This insulating layer holds the fine copper of a polishing test wafer, inlaid flush. It lies on an insulated disc, flat to radius 148.5 mm. A 2.5 µm film of radius 147.5 mm covers it later, cured at 400 °C. Copper in both layers ends at radius 147.2 mm.

One field of 25.8 x 32.8 mm repeats, with one centred 0.6 mm below the disc's centre. From a field's lower left corner, in mm:
- contacts pass through both layers at x 0.15 to 1.85 and 2.15 to 3.85, y 3.55 to 5.45
- upright copper above crosses 4.7 squares centred at (4.8, 19.2) and at x 10.35 and 15.9, y 13.6 and 19.2; and 6.1 squares at x 9.6 and 16.6, y 7.3

Provide lines of 0.15 µm or finer, fills from 30% to 65%, and 15 mm of finest line between the contacts, passing 3 µA at 0.1 V. Yearly need: 5,000.

The finest line sets the thickness. At 0.13 µm wide, a 0.5 µm trench is under four times as deep as wide. Inside a 30 nm barrier it holds 70 x 470 nm of copper. The line makes six runs between the contacts, 21.1 mm in all, so at 3 µΩ cm it has 19 kΩ and passes 5 µA. Half the thickness would pass only 2.4 µA.

The film is methyl silsesquioxane, a silicone resin that withstands the later 400 °C cure. It is spun on, cured, exposed and plasma-etched right through.

Level rows fill the squares, so the upright copper above crosses them. Each row is open over its full area here; the reticle rules it into lines, with fills of 25 to 75% over the field's blocks. Solid bars within the squares show how wide copper hollows out.

The film ends at R148, so the next one lies wholly on it.

CAD program (build123d, mm):

```python
"""Lower dielectric."""

from math import hypot
from build123d import *
from build123d import SkipClean

DIAMETER = 300
RADIUS = DIAMETER / 2
LOWER_FILM = 0.0005  # the fine level
RIM = 2  # bare ring round the films
LOWER_R = RADIUS - RIM
UPPER_R = LOWER_R - 0.5
PATTERN_R = UPPER_R - 0.3  # the copper ends inside both films
FIELD_W, FIELD_H = 25.8, 32.8
COLUMNS, ROWS = 13, 11  # with those that only graze the rim
MAP_Y = -0.6  # the middle field's centre
SMALL_AT = [(4.8, 19.2), *((x, y) for x in (10.35, 15.9) for y in (19.2, 13.6))]
SMALL = 4.7
SMALL_ROWS = (6, 0.55)
SMALL_BAR = (-2.35, -0.69, -1.65, 2.35)
LARGE_AT = [(x, 7.3) for x in (9.6, 16.6)]
LARGE = 6.1
LARGE_ROWS = (7, 0.6)
LARGE_BAR = (-2.45, -3.05, 0.6, -2.25)
COLUMN_AT = (21, 19.6)
COLUMN_SIDE = 3.9
ROW_BAR = (3.4, 15.45, 5.9, 16)
FOOT, HEAD = 22.3, 32.3
HEAVY_X, HEAVY = (20.8, 21.7), 0.45
STRAP_BLOCK, STRAPS = (7.7, FOOT, 20.35, HEAD), (7, 1.1)
FINE_RULINGS = [(0.13, 0.26), (0.18, 0.36), (0.25, 0.5), (0.5, 1), (1.5, 2), (1, 2), (3, 4), (0.25, 1)]
MARKS = [(18.65, 0.35, 18.95, 1.15), (19.25, 0.8, 19.55, 1.1)]
PADS = [(left, 3.55, left + 1.7, 5.45) for left in (0.15, 2.15)]
SERPENTINE, RUNS, FINEST = (0.4, 0.4, 3.6, 3.3), 6, 0.00013  # its box, and its runs' count and width


def square(centre, side):
    x, y = centre
    return x - side / 2, y - side / 2, x + side / 2, y + side / 2


def columns(box, count, width):
    """Evenly spaced upright boxes that fill a box from side to side."""
    left, bottom, right, top = box
    pitch = (right - left - width) / (count - 1)
    return [(left + k * pitch, bottom, left + k * pitch + width, top) for k in range(count)]


def flipped(box):
    left, bottom, right, top = box
    return bottom, left, top, right


def rows(box, count, width):
    return [flipped(column) for column in columns(flipped(box), count, width)]


def serpentine():
    """One unbroken line, whose first and last runs reach up into the pads."""
    runs, turns = columns(SERPENTINE, RUNS, FINEST), rows(SERPENTINE, 2, FINEST)
    links = [(runs[k][0], turns[k % 2][1], runs[k + 1][2], turns[k % 2][3]) for k in range(RUNS - 1)]
    leads = [(*run[:3], pad[3]) for run, pad in zip((runs[0], runs[-1]), PADS)]
    return runs[1:-1] + links + leads


def lines(places, width):
    return [(x - width / 2, FOOT, x + width / 2, HEAD) for x in places]


def stacked():
    """The solid copper that both levels have."""
    bars = [(x + left, y + bottom, x + right, y + top)
            for centres, (left, bottom, right, top) in ((SMALL_AT, SMALL_BAR), (LARGE_AT, LARGE_BAR))
            for x, y in centres]
    return bars + [ROW_BAR] + lines(HEAVY_X, HEAVY) + PADS + MARKS


def lower_level():
    """A field's boxes of solid copper, and its gratings as (boxes, ruling)."""
    first, second = (square(centre, LARGE) for centre in LARGE_AT)  # these two share their rows
    blocks = [rows(square(centre, SMALL), *SMALL_ROWS) for centre in SMALL_AT]
    blocks += [rows(first[:2] + second[2:], *LARGE_ROWS), [square(COLUMN_AT, COLUMN_SIDE)], rows(STRAP_BLOCK, *STRAPS)]
    return stacked() + serpentine(), list(zip(blocks, FINE_RULINGS))


def fields():
    """The lower left corner of each exposure that reaches the films."""
    centres = [place.position + (0, MAP_Y) for place in GridLocations(FIELD_W, FIELD_H, COLUMNS, ROWS)]
    return [(x - FIELD_W / 2, y - FIELD_H / 2) for x, y, _ in centres
            if hypot(max(abs(x) - FIELD_W / 2, 0), max(abs(y) - FIELD_H / 2, 0)) < LOWER_R]


def film(radius, thickness, solid, gratings):
    """A film with the field's trenches stepped over it; they run out at the rim."""
    # The fine lines in each box of a grating are drawn as the one opening that they fill
    figures = solid + [box for boxes, _ in gratings for box in boxes]
    with BuildSketch() as field:
        add([Face(Wire.make_polygon([(x0, y0), (x1, y0), (x1, y1), (x0, y1)])) for x0, y0, x1, y1 in figures])
    trenches = [(face, face.outer_wire(), [tuple(v) for v in face.vertices()]) for face in field.faces()]
    frame, lands = Rectangle(FIELD_W, FIELD_H, align=Align.MIN), []
    for x, y in fields():
        if land := frame & Pos(-x, -y) * Circle(radius):
            exposed, openings = Pos(-x, -y) * Circle(PATTERN_R).face(), []
            for face, outline, corners in trenches:
                inside = [hypot(x + u, y + v) < PATTERN_R for u, v, _ in corners]
                if any(inside):
                    openings += [outline] if all(inside) else (face & exposed).wires()
            lands.append(Solid.extrude(Pos(x, y) * Face(land.wire(), openings), (0, 0, thickness)))
    with SkipClean():  # each field keeps a face of its own
        return lands[0].fuse(*lands[1:], glue=True)


result = film(LOWER_R, LOWER_FILM, *lower_level())
```
